When laboratory staff set the heating unit of a thermal cycler on its base, four guides under its floor must find their posts and centre it before anything delicate meets. Each post's top touches the floor's underside once the unit is seated, and has a funnel that narrows from 15 to 8.6 mm within 3.2 mm, then a bore to 49 mm depth; the floor is 2 mm sheet with a 4.2 mm hole over it. The heat sink's fins reach their duct 41.5 mm above the seat, where the duct's mouth leaves 3.5 mm on every side, the connector begins to mate at 10 mm, a clumsy set-down may push sideways with 150 N over the four, and 12,000 are needed a year.

The guide has to catch early and loosely, then centre closely. It is a long taper with a straight shank, turned from stainless 303 bar.

At 48 mm long it enters the post 6.5 mm before the fins reach the duct, and stays 1 mm off the bore's floor. The tip is 3 mm across, so it may miss the funnel's centre by 6 mm. When the fins arrive, the taper is 3.6 mm thick at the top of the bore and lets the unit stray 2.5 mm, less than the 3.5 mm at the duct.

The taper is 28 mm long. The 8 mm shank behind it enters the bore 16.8 mm above the seat, before the connector meets at 10 mm, and leaves 0.3 mm of play all round.

A blind M4 thread, 8 mm deep, takes a screw through the floor. With 37.5 N at the tip, the stress at this drilled end is 37.5 × 48 / 47 mm³ = 38 MPa.

The model, in CadQuery:

```python
"""Pilot pin. Enters its post before the fins reach the duct, and is at full diameter before the connector mates.

The tip is at z = 0, and the underside of the unit's floor at z = 48.
"""

import cadquery as cq

PILOT_D = 8
PILOT_L = 48
PILOT_TIP = (3, 28)


def pitch_of(d):
    return {3: 0.5, 4: 0.7, 5: 0.8}[d]


def tapped(body, d, depth):
    """Blind threads, drilled three pitches deeper."""
    return (
        body.faces(">Z").workplane(origin=(0, 0, 0)).hole(d, depth)
        .faces(">Z").workplane(origin=(0, 0, 0)).hole(d - pitch_of(d), depth + 3 * pitch_of(d))
    )


tip, long = PILOT_TIP
pin = (
    cq.Workplane("XZ")
    .polyline([(0, 0), (tip / 2, 0), (PILOT_D / 2, long), (PILOT_D / 2, PILOT_L), (0, PILOT_L)])
    .close()
    .revolve(360, (0, 0), (0, 1))
)

result = tapped(pin, 4, 8)
```
